A rover's wheel motor hangs out in the dust and needs a housing that also cools it. Six a year.

Datum is the motor's mounting face. Behind it the motor is 42 mm across and 112 mm long, followed by a brake 32 mm across and 12 mm long. The motor loses about 25 W at rated torque.

The housing is fitted from the wheel side through a 45 mm hole in a 15 mm plate, whose near face is 2 mm behind the datum. A carrier is then screwed against that plate. It has a pocket 51 mm across and 2 mm deep in which the housing can be held. Four motor leads leave at the rear through a rubber cord grip, made for a 10 mm hole in a 6 mm wall. The whole thing must end within 150 mm of the datum, as the tub is behind it.

Cooling and dust sealing both point to a closed metal cup in close contact with the motor. I turn it from aluminium 6061-T6 bar and anodise it black, so that it radiates better. The running temperature has to be tested. About 0.0176 m² of the cup stands in the open and sheds some 16 W/m²K in still air, so 25 W held for long can heat it by up to 25 / (0.0176 x 16) = 89 K, to about 110 °C in a 20 °C room. That burns at a touch, and no guard stands round the cup. So once it is anodised I have it laser-marked with the hot-surface warning triangle, pale on the black and 20 mm high, three times round at mid-length: one then shows from any side, however the cup is turned when it is fitted. A label could scrape off in the 45 mm hole, which leaves 0.1 mm a side; the marks add no thickness. They only warn, so the cup must cool before anyone handles it.

The 42.1 mm bore leaves a gap of 0.05 mm where the motor is widest, which heat paste fills. Outside it is 44.8 mm and slides through the 45 mm hole, so the wall is 1.35 mm.

A collar 50 mm across and 2 mm thick fills the carrier's pocket. Plate and carrier trap it, and the sleeve needs no screws.

The flat floor lies 1 mm behind the brake. A 2.5 mm end wall would be too thin for the cord grip, so a 22 mm boss thickens it to 9.5 mm. A recess in the floor, 16 mm across and 3.5 mm deep, makes room for the grip's inner lip and leaves 6 mm round the 10 mm hole. The cup ends 134.5 mm from the motor's face.

CAD program (CadQuery, mm):

```python
"""Motor sleeve. The motor's heat sink: a closed cup, slid on with heat paste, whose collar is trapped between upright and carrier.

z = 0 is the middle of the upright, the 15 mm plate. The motor's mounting face is at z = 9.5, and the motor lies toward -z."""

import cadquery as cq

SIDE_T = 6
GROMMET_D = 10
UPRIGHT_T = 15
DRIVE_D = 42
DRIVE_LENGTH = 112
DRIVE_FACE = 9.5
BRAKE_LENGTH = 12
SLEEVE_D, SLEEVE_BACK, SLEEVE_BOSS_D, SLEEVE_END = 45, -118, 22, -125


def turned(profile):
    """Revolves a profile of (diameter, z) about z."""
    return cq.Workplane("XZ").polyline([(d / 2, z) for d, z in profile]).close().revolve(360, (0, 0), (0, 1))


d, bore, floor, seat = SLEEVE_D - 0.2, DRIVE_D + 0.1, DRIVE_FACE - DRIVE_LENGTH - BRAKE_LENGTH - 1, SLEEVE_END + SIDE_T
# Anodised black, then laser-marked with the hot-surface triangle, 20 mm high, three times round at mid-length
sleeve = turned([(GROMMET_D, SLEEVE_END), (SLEEVE_BOSS_D - 2, SLEEVE_END), (SLEEVE_BOSS_D, SLEEVE_END + 1), (SLEEVE_BOSS_D, SLEEVE_BACK), (d - 3, SLEEVE_BACK), (d, SLEEVE_BACK + 1.5), (d, UPRIGHT_T / 2),
                 (50, UPRIGHT_T / 2), (50, DRIVE_FACE), (bore, DRIVE_FACE), (bore, floor), (GROMMET_D + 6, floor), (GROMMET_D + 6, seat), (GROMMET_D, seat)])

result = sleeve
```
